Track for a small rubber-band crossbow, 150 a year, indoors. Datum: muzzle face, centre line, underside; distances run back.

It guides a 9 mm arrow, axis 13.5 high, and a slider 29 wide from 4 up, and 36 across its ears, 11 high, whose front travels from 172 to 22. A 3 mm catch turns on a 2 × 10 pin at 178, 6 high. It needs a slot from 158 to 189.5 and a heel stop at pin height, 189.5 to 194.

Two arms seat 1.5 back on M4 bolts 18.5 and 26.5 out, 6 high; each pulls back 10 N, 96 out. Buffers fill 8 to 22 beside the track; their dovetails are 3.5 to 4.5 wide, 2.5 deep, centred at 11.5.

A stand holds it at 20°, muzzle up, and carries it from 126 back, from 141 between kerbs 17.2 apart, with M3 screws at 147.5 and 199.75; the rear head stops the slider. Laser screws, 2.2 mm: 16 back, ±4.5. Hands press 20 N down at the muzzle and pull 70 N on the stop.

One printed piece in PETG holds arrow, slider, arms and catch in line. It lies lengthwise on its underside, so beads run along the track and out into the wings.

The kerbs set the width at 17 mm; the height is 12. At the stand's edge the 20 N push gives 18.8 × 126 = 2,370 N mm, about 9 MPa. The top has a 9.5 mm groove for the arrow, and each side a vee 1.6 mm deep to guide the slider. A ring with a 14 mm bore surrounds the arrow at the muzzle.

Wings 66 mm across and 6.5 mm thick seat the arms, and their backs meet the buffers. The front screw sits in a well with a 3.5 mm floor, so its head stays below the arrow. The rear head seats at 8.5 and stands up into the groove, where the slider meets it. The pin's hole is blind; its floor centres the pin.

CAD program (FreeCAD, mm):

```python
"""Rail."""

import FreeCAD as App
import Part
from FreeCAD import Vector

M3_HOLE = 3.4
M4_HOLE = 4.5
TAPPING_PILOT, TAPPING_LONG = 1.9, 9.5
LEAD_IN = 0.5
RAIL_LONG, RAIL_WIDE, RAIL_HIGH, RAIL_CHAMFER = 206, 17, 12, 1.5
GUIDE_Z = 6.5
GUIDE_DEEP = 1.6
GROOVE_D, GROOVE_Z = 9.5, 13.5  # takes the 9 mm arrow
RING_D, RING_BORE, RING_LONG, RING_Z = 17, 14, 9, 14.5
WING_SPAN, WING_FRONT, WING_BACK, WING_RADIUS = 66, -1.5, -8, 3.5
BOLT_Y, BOLT_Z = (18.5, 26.5), RAIL_HIGH / 2
WELL_FROM, WELL_TO, WELL_WIDE, WELL_FLOOR = -172, -144, 7, 3.5
SLOT_FROM, SLOT_TO, SLOT_WIDE, ROOF_FROM = -189.5, -158, 4.2, -194
FRONT_SCREW_X, STOP_SEAT, CAP_HEAD = -147.5, 8.5, 5.5
SLIDER_FRONT = -172
SLIDER_LONG = 23
CHEEK_LOW = 4
BUFFER_THICK = RAIL_HIGH - CHEEK_LOW
DOVETAIL_AT, DOVETAIL_NECK, DOVETAIL_END, DOVETAIL_DEEP, DOVETAIL_PLAY = -3.5, 3.5, 4.5, 2.5, 0.1
OVERDRAW = 2
STOP_SCREW_X = SLIDER_FRONT - SLIDER_LONG - OVERDRAW - CAP_HEAD / 2
CATCH_X = -178
CATCH_Z = 6
CATCH_PLAY = 0.1
PIVOT_D = 2
PIVOT_LONG = 10
PIVOT_HOLE, PIVOT_MOUTH = PIVOT_D + CATCH_PLAY, 2.6
LASER_SCREW = (-16, 4.5)

X, Y, Z = Vector(1, 0, 0), Vector(0, 1, 0), Vector(0, 0, 1)


def both(*points):
    """Each point of the left side, and its twin on the right."""
    return [(x, side * y) for x, y in points for side in (1, -1)]


def rail_section():
    """The rail across its length, with a vee groove in each side."""
    side = RAIL_WIDE / 2
    half = [(side - LEAD_IN, 0), (side, LEAD_IN), (side, GUIDE_Z - GUIDE_DEEP), (side - GUIDE_DEEP, GUIDE_Z), (side, GUIDE_Z + GUIDE_DEEP),
            (side, RAIL_HIGH - RAIL_CHAMFER), (side - RAIL_CHAMFER, RAIL_HIGH)]
    points = [Vector(-RING_LONG, y, z) for y, z in half + [(-y, z) for y, z in reversed(half)]]
    return Part.Face(Part.makePolygon(points + points[:1]))


def dovetail():
    """A buffer's root, from the corner between the wing and the rail's left side."""
    points = [Vector(DOVETAIL_AT - DOVETAIL_NECK / 2, 0, 0), Vector(DOVETAIL_AT - DOVETAIL_END / 2, -DOVETAIL_DEEP, 0),
              Vector(DOVETAIL_AT + DOVETAIL_END / 2, -DOVETAIL_DEEP, 0), Vector(DOVETAIL_AT + DOVETAIL_NECK / 2, 0, 0)]
    return Part.Face(Part.makePolygon(points + points[:1]))


def rounded_box(x_from, x_to, wide, floor, radius):
    """A box of the rail's height, centred across the rail, with its upright edges rounded."""
    box = Part.makeBox(x_to - x_from, wide, RAIL_HIGH, Vector(x_from, -wide / 2, floor))
    upright = [e for e in box.Edges if abs(e.CenterOfMass.z - floor - RAIL_HIGH / 2) < 0.01]
    return box.makeFillet(radius, upright)


rail = rail_section().extrude(X * (RING_LONG - RAIL_LONG))
# the arrow's groove on top
rail = rail.cut(Part.makeCylinder(GROOVE_D / 2, RAIL_LONG - RING_LONG, Vector(-RAIL_LONG, 0, GROOVE_Z), X))

# muzzle block and ring
side = RAIL_WIDE / 2
block = Part.makePolygon([Vector(0, -side, RING_Z), Vector(0, -side, 0), Vector(0, side, 0), Vector(0, side, RING_Z)])
arch = Part.Arc(Vector(0, side, RING_Z), Vector(0, 0, RING_Z + RING_D / 2), Vector(0, -side, RING_Z)).toShape()
muzzle = Part.Face(Part.Wire(block.Edges + [arch])).extrude(X * -RING_LONG)

# wings, which seat the limbs
wings = Part.makeBox(WING_FRONT - WING_BACK, WING_SPAN, RAIL_HIGH, Vector(WING_BACK, -WING_SPAN / 2, 0))
wings = wings.makeFillet(WING_RADIUS, [e for e in wings.Edges
                                       if abs(e.CenterOfMass.x - WING_BACK) < 0.01
                                       and abs(e.CenterOfMass.z - RAIL_HIGH / 2) < 0.01])
rail = rail.fuse(muzzle).fuse(wings).removeSplitter()

rail = rail.cut(Part.makeCylinder(RING_BORE / 2, RING_LONG, Vector(-RING_LONG, 0, RING_Z), X))
for y in BOLT_Y:
    for side in (1, -1):
        rail = rail.cut(Part.makeCylinder(M4_HOLE / 2, RING_LONG, Vector(-RING_LONG, side * y, BOLT_Z), X))

# the well ahead of the slider, and the catch's slot
rail = rail.cut(rounded_box(WELL_FROM, WELL_TO, WELL_WIDE, WELL_FLOOR, 2))
rail = rail.cut(rounded_box(SLOT_FROM, SLOT_TO, SLOT_WIDE, 0, 1))

# the roof that stops the catch's heel, and the blind hole whose floor centres its pin
rail = rail.cut(Part.makeBox(CATCH_X - ROOF_FROM, SLOT_WIDE, CATCH_Z, Vector(ROOF_FROM, -SLOT_WIDE / 2, 0)))
pivot = Vector(CATCH_X, -PIVOT_LONG / 2, CATCH_Z)
rail = rail.cut(Part.makeCylinder(PIVOT_HOLE / 2, PIVOT_LONG, pivot, Y))
rail = rail.cut(Part.makeCone(PIVOT_HOLE / 2, PIVOT_MOUTH / 2, LEAD_IN, pivot + Y * PIVOT_LONG, Y))
rail = rail.cut(Part.makeCylinder(PIVOT_MOUTH / 2, RAIL_WIDE / 2, pivot + Y * (PIVOT_LONG + LEAD_IN), Y))

# join type 2 keeps the corners sharp
socket = dovetail().makeOffset2D(DOVETAIL_PLAY, 2)
socket = socket.translated(Vector(WING_BACK, RAIL_WIDE / 2, CHEEK_LOW)).extrude(Z * BUFFER_THICK)
rail = rail.cut(socket).cut(socket.mirror(Vector(0, 0, 0), Y))

rail = rail.cut(Part.makeCylinder(M3_HOLE / 2, RAIL_HIGH, Vector(FRONT_SCREW_X, 0, 0)))
rail = rail.cut(Part.makeCylinder(M3_HOLE / 2, RAIL_HIGH, Vector(STOP_SCREW_X, 0, 0)))
rail = rail.cut(Part.makeCylinder(CAP_HEAD / 2 + 0.5, RAIL_HIGH - STOP_SEAT, Vector(STOP_SCREW_X, 0, STOP_SEAT)))
for x, y in both(LASER_SCREW):
    rail = rail.cut(Part.makeCylinder(TAPPING_PILOT / 2, TAPPING_LONG - 0.5, Vector(x, y, 0)))

result = rail.removeSplitter()
Part.show(result)
```
